This is the bend between a robot arm's forearm roll joint and its wrist joint. Measure from where the two axes cross at right angles.

The roll joint's seam is 83 mm out. Its 68 mm output flange enters 10 mm and has six M5 threads on 36 mm from 30°, with a 4 mm dowel at 0°, on the side toward the wrist joint. The screws go in from inside. Peak torque is 54 N m.

The wrist drive goes in afterwards at the other end, seam 114 mm out. It seats 35 mm inside on a 68 mm pilot, is 80 mm wide outward of that, and its back, with the plugs, ends 18 mm short of the roll axis, apart from one slim cable post that reaches 27 mm further. Twelve M3x35 on 74 mm from 15° hold it, with 25 mm of each inside the drive. A lip seal, 82 x 5 mm, closes that end.

Both neighbours are 90 mm across, and a 20 x 1.5 mm trim band finishes each end flush. Two 4 mm leads come in along the roll axis, through a push-in rubber bush for a 20 mm hole, and coil inside. A separate cover will follow any opening. IP54, 400 a year.

A hollow that turns a corner suits a cored sand casting in A356; 400 a year doesn't repay a metal die. The wall is 4 mm, with a wide back and a tight throat, so the leads get room on the outside of the bend.

The roll joint's screws must be reached from inside, so the back has an oval opening of 76 x 50 mm at 45° to both axes. It also supports the core. Round it lies a flat 5 mm land with three M3 threads, and ears carry the land round the screws.

The six M5 pass an 8 mm bulkhead. At 8.9 kN and friction 0.15 they hold 6 x 8,900 x 0.15 x 0.018 = 144 N m, against 54. At the other end a 10 mm ring takes the last 10 mm of the M3 screws.

Both ends are stepped down to 87 mm over 21 mm for the trim bands. That leaves 3.2 mm round the drive's well and 2.5 mm round the seal. Seats, registers and the land are milled, and the outside is painted.

CAD program (build123d, mm):

```python
"""First wrist link."""

import functools
import math
from types import SimpleNamespace as Sizes
from build123d import *

SHOULDER_RISE, SHOULDER_SIDE = 222, 109
UPPER_ARM, UPPER_ARM_SIDE, ELBOW_DROP, ELBOW_STEP = 450, 77, 96, 30.5
FOREARM, FOREARM_SIDE = 267, 75
WRIST_RISE, WRIST_SIDE = 83, 114
HAND_RISE, HAND_SIDE = 168, 69
LEAD_IN = 0.5  # chamfer on pilots, bores and shaft ends
DOWEL_PLAY = 0.1
SEAM_GAP = 0.6  # between links that turn on each other
SPOT_FACE, SPOT_DEPTH = {5: 11, 6: 11.5}, 1.5  # under screw heads on cast faces
PITCH = {2: 0.4, 3: 0.5, 4: 0.7, 5: 0.8, 6: 1.0, 8: 1.25}
CLEAR = {2: 2.4, 3: 3.4, 4: 4.5, 5: 5.5, 6: 6.6, 8: 9}
PLATE_T = 2.5
SEAT = 9
REAR_WALL = 7
RING_SCREWS, RING_START = 12, 15  # on the fixed and on the output bolt circle
RACE_RIB = 1.5
DOWEL = 4
RING_TOP = 5.5
MR30, PLUG_STROKE = (11.8, 5.2, 15), 10  # socket with its plug, and the room to pull the motor's plug
LARGE = Sizes(name="Large", wall=29.5, bearing=(30, 42, 7), bearing_name="ball bearing 6806-2Z/C3, 30 x 42 x 7", front=(35, 47, 7),
              front_name="ball bearing 6807-2Z/C3, 35 x 47 x 7",
              seal=45, bore=22, plug_circle=29.5, plug_screws=6, plug_screw=3, tube=20, tube_stock=0.2, tube_wall=1.5, tube_length=125,
              tube_name="Large", felt=24, hub=28, flat=1, core=1.7,
              brake=64, brake_length=16, brake_name="Shoulder", brake_circle=56, brake_torque=2, brake_grams=270,
              ring_bore=25, ring=36, code_ring=36, post_circle=72, post=25, board=82, board_hole=22, face=53, lanes=4,
              sockets={"power in": (38, 33), "bus in": (322, 34), "bus out": (276, 34), "motor": (60, 35.5),
                       "brake": (160, 36.5), "encoder": (200, 36.5)})
SMALL = Sizes(name="Small", wall=26.5, bearing=(20, 32, 7), bearing_name="ball bearing 6804-2Z/C3, 20 x 32 x 7", front=(25, 37, 7),
              front_name="ball bearing 6805-2Z/C3, 25 x 37 x 7",
              seal=35, bore=15, plug_circle=20.5, plug_screws=6, plug_screw=2, tube=14, tube_stock=0.1, tube_wall=0.5, tube_length=100,
              tube_name="Small", felt=17, hub=19, flat=0.7, core=1.4,
              brake=48, brake_length=12.5, brake_name="Wrist", brake_circle=41, brake_torque=0.7, brake_grams=130,
              ring_bore=17.5, ring=26, code_ring=28, post_circle=56, post=20, board=66, board_hole=15.5, face=36, lanes=2,
              sockets={"power in": (31, 26.5), "power out": (89, 26.5), "bus in": (324, 28), "bus out": (276, 28), "motor": (60, 27.5),
                       "brake": (160, 28.5), "encoder": (200, 28.5)})
LONG = Sizes(**{**vars(SMALL), **dict(wall=29.5, face=42, tube_name="Long", tube_length=114, post=25,  # for a longer gear, motor and brake
                                      brake_name="Elbow", brake_length=17.5, brake_torque=1.2, brake_grams=190)})
SHOULDER_JOINT = Sizes(name="Shoulder", rear=LARGE, gear=32, ratio=121, gear_rated="178 N m", rated=175, peak=330, speed=150, torque=1.95,
                       race=142, rollers=116, track=3.5, race_bore=86, brim=3, race_top=23, inner_top=25, spline=110, spline_top=42, cup=81, nose=29, o_ring=86,
                       ring_screw=5, mount_circle=132, mount_length=45, out_circle=100, out_length=30, out_seat=47.5, seat_ring=15, seat_thread=14.5,
                       pilot=120, seam=37, lip_seal=7, link_screw=6, link_screws=10, link_circle=56, link_length=20, bulkhead=10, way=36,
                       stator=110, stack=15, winding=5, stator_bore=88, rim=2.2, slots=27, poles=24, rotor_rim=5.5, rotor_bore=51,
                       case=116, motor_grams=(355, 125, 249))
ELBOW_JOINT = Sizes(name="Elbow", rear=LONG, gear=25, ratio=121, gear_rated="87 N m, slim brim to order", rated=85, peak=150, speed=150, torque=0.95,
                    race=96, rollers=79, track=2.5, race_bore=67, brim=2, race_top=12, inner_top=23, spline=80, spline_top=33, cup=63, nose=25, o_ring=65,
                    ring_screw=3, mount_circle=90, mount_length=30, out_circle=74, out_length=20, out_seat=37.5, seat_ring=10, seat_thread=11,
                    pilot=84, seam=21, lip_seal=4, link_screw=5, link_screws=8, link_circle=42, link_length=16, bulkhead=8, way=20,
                    stator=78, stack=16, winding=4.5, stator_bore=60, rim=2, slots=18, poles=16, rotor_rim=5, rotor_bore=32,
                    case=82, motor_grams=(216, 58, 149))
WRIST_JOINT = Sizes(name="Wrist", rear=SMALL, gear=17, ratio=101, gear_rated="31 N m at 2000 rpm, 51 N m permitted mean",
                    rated=34, peak=54, speed=180, torque=0.45,
                    race=80, rollers=63, track=2, race_bore=47, brim=2, race_top=16, inner_top=17, spline=60, spline_top=27, cup=43, nose=19, o_ring=45,
                    ring_screw=3, mount_circle=74, mount_length=35, out_circle=54, out_length=20, out_seat=31.5, seat_ring=10, seat_thread=11,
                    pilot=68, seam=26, lip_seal=5, link_screw=5, link_screws=6, link_circle=36, link_length=16, bulkhead=8, way=20,
                    stator=62, stack=14, winding=4, stator_bore=46, rim=1.6, slots=18, poles=16, rotor_rim=4, rotor_bore=26,
                    case=66, motor_grams=(130, 35, 82))
for s in (SHOULDER_JOINT, ELBOW_JOINT, WRIST_JOINT):
    s.stack_top = -PLATE_T - 1 - s.winding
    s.stack_low = s.stack_top - s.stack
    s.back = -s.rear.wall - REAR_WALL  # the housing's rear face
    s.face = s.rear.face  # the output flange's face
    s.mouth = s.face - s.seam  # how far the flange enters the next link
    s.well, s.seal_bore = s.race + 0.6, s.race + 2
    s.flange_low = s.seam - s.lip_seal - 1.5
    s.race_pilot = s.rollers + 1 + 2 * RACE_RIB
    s.tail = s.back - s.rear.brake_length - RING_TOP  # the shaft's rear end
    s.relief = MR30[2] + PLUG_STROKE - s.rear.post  # a step in the rear face, under the motor's plug
    s.coils = (s.stator_bore + 2.6, s.stator - 2 * s.rim)
    s.wide = s.coils[0] / 2 > s.rear.sockets["motor"][1]  # its windings lie further out than its plug
SHOULDER_D, ELBOW_D, WRIST_D = 150, 104, 90
SHOULDER = Sizes(name="Shoulder", inlet=SHOULDER_RISE, outlet=SHOULDER_SIDE, d_in=SHOULDER_D, d_out=SHOULDER_D, outer=75, inner=75,
                 back=(160, 146), throat=(80, 12), wall=4.5, fillet=3,
                 cover=(52, 124), window=(12, 60, 43), screws=((-25, 42), (72, 21)))
ARM = Sizes(name="Upper arm", inlet=UPPER_ARM_SIDE, outlet=UPPER_ARM - ELBOW_DROP, d_in=SHOULDER_D, d_out=ELBOW_D, outer=70, inner=63,
            back=(124, 130), throat=(12, 26), wall=4.5, fillet=3,
            cover=(32, 99), window=(-7, 50, 37), screws=((-54, 31), (35, 30)))
ELBOW = Sizes(name="Elbow", inlet=ELBOW_DROP, outlet=UPPER_ARM_SIDE + ELBOW_STEP, d_in=ELBOW_D, d_out=ELBOW_D, outer=52, inner=52,
              back=(108, 108), throat=(14, 14), wall=4, fillet=2,
              cover=(45, 91), window=(0, 45, 23), screws=((-32, 23), (32, 23)))
LOWER_ARM = Sizes(name="Forearm", inlet=FOREARM_SIDE, outlet=FOREARM, d_in=ELBOW_D, d_out=WRIST_D, outer=57, inner=54,
                  back=(104, 106), throat=(14, 20), wall=4, fillet=2,
                  cover=(33, 83), window=(-6, 42, 28), screws=((-41, 24), (31, 24)))
WRIST = Sizes(name="First wrist link", inlet=WRIST_RISE, outlet=WRIST_SIDE, d_in=WRIST_D, d_out=WRIST_D, outer=45, inner=45,
              back=(94, 96), throat=(13, 22), wall=4, fillet=2,
              cover=(45, 77.5), window=(4, 38, 25), screws=((-31, 0), (18, 25)))
HAND = Sizes(name="Second wrist link", inlet=HAND_SIDE, outlet=HAND_RISE, d_in=WRIST_D, d_out=WRIST_D, outer=45, inner=45,
             back=(88, 88), throat=(14, 16), wall=4, fillet=2,
             cover=(35, 69), window=(-4, 36, 26), screws=((-34, 20), (34, 20)))
LINKS = {k.name: k for k in (SHOULDER, ARM, ELBOW, LOWER_ARM, WRIST, HAND)}
SECTIONS = 28
DECK, COVER_THREAD = 5, 7  # the land under each cover
COVER_EAR = 12  # deck and gasket ring each screw, also where it stands in the window
RECESS = 1.2  # the deck lies this deep in the link, so that only a fine seam shows
HOOP_T = 1.5
NECK = 21
SLEEVE_RING = 26
SPIGOT_RING = 8
DOWN = (Align.CENTER, Align.CENTER, Align.MAX)


def outline(steps):
    """(radius, z) corners of a turned section from (diameter, z) or (diameter, z, chamfer)."""
    corners, points = [Vector(step[0] / 2, step[1]) for step in steps], []
    for k, step in enumerate(steps):
        sides = (corners[k - 1], corners[(k + 1) % len(steps)])
        points += [corners[k] + (side - corners[k]).normalized() * step[2] for side in sides] if len(step) > 2 else [corners[k]]
    return [(p.X, p.Y) for k, p in enumerate(points) if (p - points[k - 1]).length > 1e-6]


def half_section(steps, on=Plane.XY):
    """The face that is revolved about the z axis of a plane."""
    return Face(Wire.make_polygon([on.from_local_coords((r, 0, z)) for r, z in outline(steps)]))


def turned(steps):
    with BuildPart() as piece:
        revolve(half_section(steps), Axis.Z)
    return piece.part


def ring(bore, outside, low, high):
    return [(bore, low), (outside, low), (outside, high), (bore, high)]


def circle_of(diameter, count, start=0, z=0):
    return [Rot(0, 0, start + 360 * k / count) * Pos(diameter / 2, 0, z) for k in range(count)]


def drill(places, d, depth):
    with Locations(*places):
        Cylinder(d / 2, depth, align=DOWN, mode=Mode.SUBTRACT)


def tap(places, m, depth):
    """A thread, and the core hole three pitches deeper."""
    core, floor = m - PITCH[m], -depth - 3 * PITCH[m]
    hole = turned([(0, 0), (0, floor), (core, floor), (core, -depth), (m, -depth), (m, 0)])
    with Locations(*places):
        add(hole, mode=Mode.SUBTRACT)


def mount_holes(s, z):
    return circle_of(s.mount_circle, RING_SCREWS, RING_START, z)


def link_holes(s, z):
    return circle_of(s.link_circle, s.link_screws, 180 / s.link_screws, z)


def dowel_hole(s, z):
    return circle_of(s.link_circle, 1, 0, z)


def inlet(k):
    return Plane((k.inlet, 0, 0), x_dir=(0, 1, 0), z_dir=(1, 0, 0))


def outlet(k):
    return Plane((0, k.outlet, 0), x_dir=(1, 0, 0), z_dir=(0, 1, 0))


def deck(k):
    normal = Vector(-1, 0, 0).rotate(Axis.Z, k.cover[0])
    centre = Vector(k.back[0] - k.outer, k.back[1] - k.d_in / 2)
    return Plane(centre + normal * k.cover[1], x_dir=normal.rotate(Axis.Z, -90), z_dir=normal)


def cover_holes(k, z):
    return [Pos(x, side * y, z) for x, y in k.screws for side in ((-1, 1) if y else (0,))]


def window(k):
    with BuildSketch() as opening:
        with Locations((k.window[0], 0)):
            Ellipse(*k.window[1:])
        with Locations(*cover_holes(k, 0)):
            Circle(COVER_EAR / 2, mode=Mode.SUBTRACT)
        roots = [corner for corner in opening.vertices() if abs(corner.Y) > 1]
        if roots:
            fillet(roots, k.fillet)
    return opening.sketch


def blend(start, corner, end, lengths):
    """One side of a bend: its start, the arc round its corner, and its end."""
    start, corner, end = Vector(start), Vector(corner), Vector(end)
    first, last = (corner + (p - corner).normalized() * length for p, length in zip((start, end), lengths))
    return start, Edge.make_bezier(first, corner, last, weights=[1, math.sqrt(0.5), 1]), end


def taper(k, y):
    """Outer and inner half width of the outlet leg at y."""
    r_in, r_out = k.d_in / 2, k.d_out / 2
    return r_out + (k.outer - r_out) * (k.outlet - y) / (k.outlet + r_in), r_out + (k.inner - r_out) * (k.outlet - y) / (k.outlet - r_in)


@functools.cache
def bend(name, wall=0):
    """A link's body, lofted through ellipses that span from its back to its throat, and on past both ends; with a wall, the room inside."""
    k, sections = LINKS[name], []
    r_in, r_out = k.d_in / 2, k.d_out / 2
    back_start, back, back_end = blend((k.inlet, -r_in), (-k.outer, -r_in), (-r_out, k.outlet), k.back)
    throat_start, throat, throat_end = blend((k.inlet, r_in), (k.inner, r_in), (r_out, k.outlet), k.throat)
    before, after = (back @ 0 - back_start).length, (back @ 1 - back_end).length
    for step in range(SECTIONS + 1):
        run = (before + back.length + after) * step / SECTIONS - before
        t = min(max(run / back.length, 0), 1)
        far, near = back @ t, throat @ t
        if not 0 <= run <= back.length:
            far_end, near_end, share = (back_start, throat_start, -run / before) if run < 0 else (back_end, throat_end, (run - back.length) / after)
            pace = min(throat.length / back.length * (far_end - far).length / (near_end - near).length, 1)
            far, near = far + (far_end - far) * share, near + (near_end - near) * (pace * share + (1 - pace) * share ** 2)
        far, near = far + (back % t).cross(Vector(0, 0, wall)), near - (throat % t).cross(Vector(0, 0, wall))
        middle, across = (far + near) / 2, (near - far) / 2
        up = Vector(0, 0, r_in + (sum(taper(k, middle.Y)) / 2 - r_in) * t * t * (3 - 2 * t) - wall)
        quarters = ((across, up), (up, -across), (-across, -up), (-up, across))
        pull = 4 / 3 * math.tan(math.pi / 8)
        sections.append(Wire([Edge.make_bezier(middle + p, middle + p + q * pull, middle + q + p * pull, middle + q) for p, q in quarters]))
    past = [(before + back.length + after) * step / SECTIONS for step in (1, 2, 3)]
    return Solid.make_loft([Pos(x, 0, 0) * sections[0] for x in past[::-1]] + sections + [Pos(0, y, 0) * sections[-1] for y in past])


def skin(name, wall=0):
    return bend(name, wall).split(inlet(LINKS[name]), Keep.BOTTOM).split(outlet(LINKS[name]), Keep.BOTTOM)


def seat_depth(s):
    return s.seam + SEAT + s.seat_ring


def bulkhead_depth(s):
    return s.mouth + s.bulkhead + SPOT_DEPTH


SHOULDER.ends = (seat_depth(SHOULDER_JOINT), seat_depth(SHOULDER_JOINT))  # how far the inlet's and the outlet's thick rings reach in
ARM.ends = (bulkhead_depth(SHOULDER_JOINT), SPIGOT_RING)
ELBOW.ends = (SLEEVE_RING, seat_depth(ELBOW_JOINT))
LOWER_ARM.ends = (bulkhead_depth(ELBOW_JOINT), seat_depth(WRIST_JOINT))
WRIST.ends = (bulkhead_depth(WRIST_JOINT), seat_depth(WRIST_JOINT))
HAND.ends = (bulkhead_depth(WRIST_JOINT), seat_depth(WRIST_JOINT))


def room(k):
    """The cored hollow of a link, with the window under its cover."""
    with BuildPart() as hollow:
        add(skin(k.name, k.wall))
        split(bisect_by=deck(k).offset(-DECK), keep=Keep.BOTTOM)
        for end, d, depth in zip((inlet(k), outlet(k)), (k.d_in, k.d_out), k.ends):
            with BuildSketch(Plane(end.origin, end.x_dir, -end.y_dir)):  # the thick ring, which runs out into the throat
                Polygon((-d, 1), (-d, -depth), (d / 2 + 1, -depth), (d / 2 + 1 + depth / 2, 1), align=None)
                fillet(vertices().group_by(Axis.Y)[0].sort_by(Axis.X)[-1], 2 * k.fillet)
            extrude(amount=d, both=True, mode=Mode.SUBTRACT)
        fillet([edge for edge in hollow.edges() if sum(face.geom_type == GeomType.BSPLINE for face in hollow.faces() if edge in face.edges()) == 1], k.fillet)
        extrude(deck(k).offset(-DECK - 1) * window(k), DECK + 2)
    return hollow.part


def shell(k):
    add(skin(k.name))
    extrude(deck(k).location * rim_at(k, RECESS), k.d_in / 4, dir=deck(k).z_dir, mode=Mode.SUBTRACT)
    add(room(k), mode=Mode.SUBTRACT)
    tap([deck(k).location * at for at in cover_holes(k, 0)], 3, COVER_THREAD)


def bore(end, steps, mode=Mode.SUBTRACT):
    revolve(half_section(steps, end.rotated(end.z_dir * 7)), Axis(end.origin, end.z_dir), mode=mode)


def seat(end, d, s):
    """Takes a joint module: lip seal's bore, well, seat and pilot."""
    floor, seal = -s.seam - SEAT, -SEAM_GAP - s.lip_seal
    bore(end, [(0, 1), (d + 4, 1), (d + 4, -SEAM_GAP), (s.seal_bore, -SEAM_GAP, LEAD_IN), (s.seal_bore, seal), (s.well, seal), (s.well, floor),
               (s.pilot, floor, LEAD_IN), (s.pilot, -seat_depth(s) - 1), (0, -seat_depth(s) - 1)])
    tap([end.location * at for at in mount_holes(s, floor)], s.ring_screw, s.seat_thread)


def bulkhead(end, s):
    """Takes an output flange; the screws go in through the cover's window."""
    bore(end, [(0, 1), (s.pilot + 2 + 2 * LEAD_IN, 1), (s.pilot, -LEAD_IN), (s.pilot, -s.mouth), (s.way, -s.mouth),
               (s.way, -bulkhead_depth(s) - 1), (0, -bulkhead_depth(s) - 1)])
    drill([end.location * at for at in link_holes(s, -s.mouth)], CLEAR[s.link_screw], s.bulkhead + 1)
    drill([end.location * at for at in link_holes(s, -s.mouth - s.bulkhead)], SPOT_FACE[s.link_screw], SPOT_DEPTH + 1)
    drill([end.location * at for at in dowel_hole(s, -s.mouth)], DOWEL + DOWEL_PLAY, s.bulkhead + SPOT_DEPTH + 1)


def neck(end, d):
    bore(end, ring(d - 2 * HOOP_T, d + 4, -NECK, 1))


def crown(k, wall, z):
    """What a link's body has above z, in the frame of its cover."""
    return skin(k.name, wall).transform_shape(deck(k).forward_transform).split(Plane.XY.offset(z), Keep.TOP)


def rim_at(k, z):
    """The link's outline at a height over the deck, laid on the deck."""
    return crown(k, 0, z).faces().filter_by(GeomType.PLANE)[0].translate((0, 0, -z))


with BuildPart() as link:
    shell(WRIST)
    bulkhead(inlet(WRIST), WRIST_JOINT)
    neck(inlet(WRIST), WRIST_D)
    seat(outlet(WRIST), WRIST_D, WRIST_JOINT)
    neck(outlet(WRIST), WRIST_D)

result = link.part
```
